Left wall of an open-front carrier for 13 steel wafer frames. Datum: outer face, underside (height 0), wafers' axis (y = 0). It runs from y = -193 (front) to 190.

- Frames: 1.5 mm thick, 4.2 N each, 10 mm pitch, lowest at height 33. A centred frame's edge is 4.5 mm from the outer face; allow 1 mm of side play and 4 mm of support at worst. Frames enter from the front.
- Floor: 4 mm thick, underside at 17.5, edge 4 mm in; M2.5 threads at y = -115 and 65.
- Cross bars: 10 x 10 mm, undersides at 172, ends 3.5 mm in; M3 threads at y = -189 and 186, height 176.
- Handle blocks: 30 mm wide at y = -65 and 35, heights 169 to 178.5, ends 3.5 mm in; M3 threads at y = -75 and 45, height 172. Each lifts 68 N.
- Rear frame: M3 screw at height 9, 3 mm in.
- Carriers stack at 182 mm and must not slide sideways.
- 1,500 a year; keep it light.

I mill this wall from 6061-T6 plate to 10 mm and anodise it. The slots are 6 mm high and leave 3.5 mm of wall, which gives the 1 mm of side play. The 4 mm ribs are 6.5 mm deep, so a frame shifted fully away still has 4.5 mm under it. At the front each slot flares by 1.2 mm over 6 mm to lead the frame in.

The frame's weight acts at y = 0, so ribs ending at y = 57 hold it safely. Behind them a window runs up to the top ledge and saves mass.

That ledge, at heights 168.5 to 172, carries the cross bars. It is interrupted by 30.4 mm gaps for the handle blocks, so they reach the wall.

For stacking, the foot is stepped in 2 mm and the top edge has a lip 1.5 mm thick and 1 mm high. A carrier above drops inside the lip with 0.5 mm of play.

The model, in CadQuery:

```python
"""Left side. Lies on its outer face: x to the rear, y up, z into the cassette."""

import cadquery as cq

WIDTH, HEIGHT = 389, 183
FRONT, REAR = -193, 190  # REAR stops the rear flat of a SEMI G74 frame
HALF = WIDTH / 2
CLEAR = {2.5: 2.9, 3: 3.4, 4: 4.5}
SIDE_T, WALL = 10, 3.5
SLOTS, PITCH, FIRST_SLOT, SLOT_W = 13, 10, 33, 6
SHELVES = [FIRST_SLOT + k * PITCH for k in range(SLOTS)]
LEAD_IN, FLARE = 6, 1.2
RAIL_H, WEB_T, WEB_TOP = 3.2, 6, 14.5
STEP_W, STEP_H = 2, 4  # the rail stacks inside the lip of the cassette below
LIP_T, DECK = 1.5, 182
LEDGE_Z, LEDGE_TOP = 168.5, 172
RIBS_TOP = FIRST_SLOT + SLOTS * PITCH
WINDOW_Y, SILL, WINDOW_R = 57, 23, 3.5
NOTCH_Y, NOTCH_W, NOTCH_R = 3, 12, 1.6
NICK_YS, NICK_W, NICK_DEPTH = (-181, 178), 4, 1.5
FLOOR_Z = 17.5
FLOOR_T = 4
FLOOR_HALF = 190.5
GROOVE_PLAY = 0.25  # for rolled plate; it lies under the floor, so that the wall bears on the floor's upper face
FLOOR_SCREW_YS = (-115, 65)
BAR_SCREW_IN = 4
BAR_SCREW_Z = 176
FRAME_TAP = 6
LEG_SCREW_Z = 9
HANDLE_Y = -15
HANDLE_SPAN = 100
BLOCK_L = 30
BLOCK_PLAY = 0.2
BLOCK_SCREW_Y = 10
BLOCK_SCREW_Z = 172
POST_YS = [HANDLE_Y + s * HANDLE_SPAN / 2 for s in (-1, 1)]
TOP_SCREWS = [(FRONT + BAR_SCREW_IN, BAR_SCREW_Z), (POST_YS[0] - BLOCK_SCREW_Y, BLOCK_SCREW_Z),
              (POST_YS[1] + BLOCK_SCREW_Y, BLOCK_SCREW_Z), (REAR - BAR_SCREW_IN, BAR_SCREW_Z)]
FLOOR_SCREWS = [(y, FLOOR_Z + FLOOR_T / 2) for y in FLOOR_SCREW_YS]
GROOVES = [(RAIL_H, WEB_TOP, WEB_T), (FLOOR_Z - GROOVE_PLAY, FLOOR_Z + FLOOR_T, HALF - FLOOR_HALF),
           (RIBS_TOP, LEDGE_Z, WALL), (LEDGE_TOP, HEIGHT, WALL), (DECK, HEIGHT, LIP_T)]


def span(xs, ys, zs):
    """A box between two values of each coordinate."""
    size = [b - a for a, b in (xs, ys, zs)]
    return cq.Workplane("XY").box(*size, centered=False).translate((xs[0], ys[0], zs[0]))


window = span((WINDOW_Y, REAR), (SILL, LEDGE_Z), (0, SIDE_T)).edges("|Z and <X").fillet(WINDOW_R)
notch = (
    cq.Workplane("XY", origin=(NOTCH_Y, 0, 0))
    .rect(NOTCH_W, 2 * STEP_H)
    .extrude(SIDE_T)
    .edges("|Z").fillet(NOTCH_R)
)
side = span((FRONT, REAR), (0, HEIGHT), (0, SIDE_T)).cut(window).cut(notch)

for low, high, left in GROOVES:
    side = side.cut(span((FRONT, REAR), (low, high), (left, SIDE_T)))
side = side.cut(span((FRONT, REAR), (0, STEP_H), (0, STEP_W)))

slot = (
    cq.Workplane("YZ", origin=(FRONT, SLOT_W / 2, SIDE_T))
    .rect(SLOT_W + 2 * FLARE, 2 * (SIDE_T - WALL + FLARE))
    .workplane(offset=LEAD_IN)
    .rect(SLOT_W, 2 * (SIDE_T - WALL))
    .workplane(offset=REAR - FRONT - LEAD_IN)
    .rect(SLOT_W, 2 * (SIDE_T - WALL))
    .loft(ruled=True)
)
for z in SHELVES:
    side = side.cut(slot.translate((0, z, 0)))

seats = (  # seats of the handle blocks
    cq.Workplane("XY", origin=(0, LEDGE_TOP, WALL))
    .pushPoints([(y, 0) for y in POST_YS])
    .rect(BLOCK_L + 2 * BLOCK_PLAY, 2 * (LEDGE_TOP - LEDGE_Z))
    .extrude(SIDE_T)
)
nicks = (
    cq.Workplane("XY", origin=(0, LEDGE_TOP, SIDE_T))
    .pushPoints([(y, 0) for y in NICK_YS])
    .rect(NICK_W, 2 * (LEDGE_TOP - LEDGE_Z))
    .extrude(-NICK_DEPTH)
)
side = side.cut(seats).cut(nicks)

top_holes = cq.Workplane("XY").pushPoints(TOP_SCREWS).circle(CLEAR[3] / 2).extrude(SIDE_T)
floor_holes = cq.Workplane("XY").pushPoints(FLOOR_SCREWS).circle(CLEAR[2.5] / 2).extrude(SIDE_T)
leg_hole = cq.Workplane("YZ", origin=(REAR, LEG_SCREW_Z, WEB_T / 2)).circle(3 / 2).extrude(-FRAME_TAP)
side = side.cut(top_holes).cut(floor_holes).cut(leg_hole)

result = side
```
